This part closes the air channels in the underside of an oval aluminium ring and forms the outlet slot. The ring's opening has half axes of 270 × 148 mm. Add these to both half axes for the rest:

- 2 to 5.5 mm: outlet groove, where the air must leave toward the wall along the inner edge
- 5.5 to 8 mm: dam, a bonding face, crossed by 60 notches 2.4 mm wide and 0.6 mm deep, which let the air from the supply channel into the groove and must stay open
- 8 to 18 mm: supply channel at 0.3 bar, to be sealed but for the notches
- 18 to 21 mm: outer land, a bonding face, ending at a step

Both faces lie 2.28 mm deep, and your part must not stand proud. At (−303, 0) the step swings out round the air feed with a radius of 11 mm, joined by straight sides to x = −288.

12 L/s must leave at 12 m/s or more. Gaps under 0.5 mm clog with dried paint. The paint may contain solvent, and the ring is earthed. 12 a year.

The slot width comes first. Its length is about 1,355 mm, so 12 L/s leaves at 12 m/s through 0.74 mm, and dried paint rules out anything under 0.5 mm. I take 0.6 mm, which gives 15 m/s.

The inner edge therefore lies 2.6 mm out from the ring's opening. From there the lip reaches over the groove to the dam, covers the supply channel and ends on the outer land. It keeps 0.1 mm of play to the step, so it drops in, and shims in the slot set its place while the adhesive cures. At the feed it follows the step with a rounded lobe.

It is aluminium 5052-H32 sheet, 2 mm thick. Sheet of 2.28 mm, the full depth of the recess, would not end flush: about 0.1 mm of adhesive and up to 0.1 mm of tolerance in the sheet would make it stand up to 0.2 mm proud. With 2 mm they add up to 2.2 mm at most, so the lip ends at least 0.08 mm below the ring's face. Over a 10 mm channel, 0.3 bar hardly bends it. A laser cuts both edges in one go, with no holes: adhesive on the dam and the land holds it and seals the channel but for the notches. On the dam it goes on thinly and only between the notches, for a notch that it fills gives no air.

Ordinary adhesive alone would not surely earth the lip: it insulates, spraying charges the metal, and a spark can light solvent mist. One spot on the outer land, rubbed bare on both parts, is therefore bonded with silver-filled epoxy, and a meter must show less than 10 ohms between lip and ring before the hood is used.

CAD program (OpenSCAD, mm):

```openscad
// Knife lip.

$fn = 360;

REBATE_DEPTH = 2.28;  // of the ring's bonding faces
LIP_T = 2;  // leaves room for the adhesive and the sheet's tolerance
KNIFE_INNER = [270, 148];
KNIFE_GROOVE = [2, 5.5];
PLENUM = [8, 18];
KNIFE_REBATE = 21;
KNIFE_SLOT = 0.6;
LIP_PLAY = 0.1;
FEED_X = -303;
FEED_D = 16;

module knife_oval(offset) {
    scale([KNIFE_INNER[0] + offset, KNIFE_INNER[1] + offset])
        circle(r = 1);
}

// A ring of the air knife. From the plenum outward it has a branch round the feed.
module knife_ring(inner, outer) {
    difference() {
        union() {
            knife_oval(outer);
            if (outer >= PLENUM[1])
                hull()
                    for (x = [FEED_X, FEED_X + 30])
                        translate([x, 0])
                            circle(d = FEED_D + 2 * (outer - PLENUM[1]));
        }
        knife_oval(inner);
    }
}

// bonded to the dam and the outer land, with shims in the slot; it seals the plenum. A spot of silver-filled epoxy earths it
module knife_lip() {
    translate([0, 0, REBATE_DEPTH - LIP_T])
        linear_extrude(height = LIP_T)
            knife_ring(KNIFE_GROOVE[0] + KNIFE_SLOT, KNIFE_REBATE - LIP_PLAY);
}

knife_lip();
```
